A slotted drum sprinkles flour on passing dough. It needs a shaft that carries the drum, runs in two bearings and takes the drive at its left end.

With the drum's middle as datum:
- Two end discs carry the drum. Their bores are 20 mm, and their hubs' inner faces are 436 mm apart and must be held there. The drum's shell is screwed to both, and an M6 set screw in the left hub, 226 mm out, clamps that disc to the shaft and turns the drum.
- The bearings have 20 mm bores. Their rings start 268 mm out on each side and are 24 long.
- A chain wheel, also 20 mm bore, sits from 293 to 318 on the left, with a 6 x 6 x 20 key centred at 306.

Drum and flour weigh up to 8 kg and turn at up to 63 rpm. The chain also drives the dough's belt, and both its runs at this wheel are tight. Together they pull the wheel's teeth, 314 mm out, with 1.7 kN at the motor's rated torque and 2.6 kN at its peak. Flour falls past the shaft onto food. One per machine, 60 a year.

The drum hardly bends the shaft: each disc brings 40 N and sits close to its bearing. The chain does. Its 2.6 kN pull 34 mm outside the middle of the left bearing, which makes 88 N m, or 112 MPa in a 20 mm journal; stainless 304 yields at 190 MPa or more. At the rated torque it is 75 MPa, reversing with each turn. Smooth 304 stands about 200 MPa of that, which leaves room for the notches at shoulder and keyseat. So 20 mm is strong enough. What counts is that the discs stay 436 mm apart.

The shaft is therefore 22 mm bright bar of stainless 304, left as it comes over the middle 436 mm. Both ends are turned down to 20 mm. That gives a shoulder of 1 mm at 218 mm on each side, and the disc hubs bear on it without collars or spacers. The same 20 mm diameter then takes disc, bearing and chain wheel, so each end has a single size.

On the left the journal runs to 318 mm, flush with the wheel's hub, and has a closed keyseat 3.5 mm deep. On the right it stops at 294, just past the bearing ring. Stainless bar needs no coating that could flake into the flour.

The part in CadQuery (millimetres):

```python
"""Duster shaft."""

import cadquery as cq

PLATE = 8
KEYS = {14: (5, 5, 3), 20: (6, 6, 3.5), 25: (8, 7, 4)}  # DIN 6885: width, height, depth in the shaft
KEY_LENGTHS = {14: 20, 20: 20, 25: 28}
INNER = 260
OUTER = INNER + PLATE
SMALL_UNIT = (20, 28, 24, 71, 55, 9, 17, 8)
DRIVE_END, DRIVE_KEY = 318, OUTER + 38
DUSTER_LENGTH = 492


def keyseats(d, places, length=None):
    """Closed keyseats toward +x in a shaft along z."""
    width, height, depth = KEYS[d]
    return (
        cq.Workplane("YZ")
        .workplane(offset=d / 2 - depth)
        .pushPoints([(0, z) for z in places])
        .slot2D(length or KEY_LENGTHS[d], width, 90)
        .extrude(height)
    )


DUSTER_HUB = (40, 28)
DUSTER_BAR = 22
DUSTER_SHOULDER = DUSTER_LENGTH / 2 - DUSTER_HUB[1]


def make_duster_shaft():
    bar = cq.Workplane("XY").circle(DUSTER_BAR / 2).extrude(DUSTER_SHOULDER, both=True)
    return (
        cq.Workplane("XY", origin=(0, 0, -DRIVE_END))
        .circle(SMALL_UNIT[0] / 2)
        .extrude(DRIVE_END + OUTER + SMALL_UNIT[2] + 2)
        .faces("<Z or >Z")
        .edges()
        .chamfer(1)
        .union(bar)
        .cut(keyseats(20, [-DRIVE_KEY]))
    )


result = make_duster_shaft()
```
